Three motors and their brushes sit on a steel deck under a cleaning robot. The deck is guided by four links and lifted from above. This part joins deck, links and lift.

- Datum: floor midway between the drive wheels; x left, y aft, z up, with the deck in its working position.
- Deck plate: top at z 95, stainless steel.
- Links: two a side, outside x ±110. Each pivots on a 10 mm shoulder screw with M8 thread at y −170, z 142 and 212.
- Lift: two lugs at x ±12.5, y −160, which stand on this part at z 240.
- A motor 86 mm in diameter lies along y at x 0, z 142, and must pass beneath.
- Load: up to 1,200 N upward at the lugs if the deck jams.
- Constant splash of water and detergent.
- Needed: 300 a year.

The motor lies exactly under the lift point, so the part has to straddle it. An upside-down U does that: legs with outer faces at x ±110, a top at z 240, and 212 mm clear between the legs.

I fold it from 4 mm stainless 304, which welds to the deck and needs no coating in the splash zone. It is 80 mm long, which gives the top a modulus of 213 mm³.

A jam is the hard case. As a frame with stiff corners and feet, the top sees about 0.156 × 1,200 × 216 = 40 N·m, or 190 MPa. That is just under the steel's yield. With loose corners it would be 304 MPa, so the corners are bent from the sheet, with no joint there, and the legs are welded along their whole length.

The four pivot holes are tapped M8 in the legs. A locking nut inside each secures its shoulder screw.

CAD program (FreeCAD, mm):

```python
"""Deck yoke."""

import FreeCAD as App
import Part
from FreeCAD import Vector

RAIL_X = 120
DECK_Z, DECK_T = 95, 4
PIVOT_L = 10
LINK_ROOT_Y, LINK_ROOT_Z, LINK_REACH, LINK_DROP = 35, (165, 235), 205, 23
YOKE_X, YOKE_Y, YOKE_Z = RAIL_X - PIVOT_L, (-200, -120), 240
PIVOT_HOLE = 8  # tapped for a 10 mm shoulder screw, which a nut behind the plate locks


def block(x, top, radius):
    """A block from DECK_Z to top, x to each side, with its two long top edges rounded."""
    box = Part.makeBox(2 * x, YOKE_Y[1] - YOKE_Y[0], top - DECK_Z, Vector(-x, YOKE_Y[0], DECK_Z))
    edges = [e for e in box.Edges
             if abs(e.CenterOfMass.z - top) < 1e-6 and abs(abs(e.CenterOfMass.x) - x) < 1e-6]
    return box.makeFillet(radius, edges)


bend = 5
yoke = block(YOKE_X, YOKE_Z, bend + DECK_T).cut(block(YOKE_X - DECK_T, YOKE_Z - DECK_T, bend))
for root in LINK_ROOT_Z:
    start = Vector(-RAIL_X, LINK_ROOT_Y - LINK_REACH, root - LINK_DROP)
    yoke = yoke.cut(Part.makeCylinder(PIVOT_HOLE / 2, 2 * RAIL_X, start, Vector(1, 0, 0)))

result = yoke
Part.show(result)
```
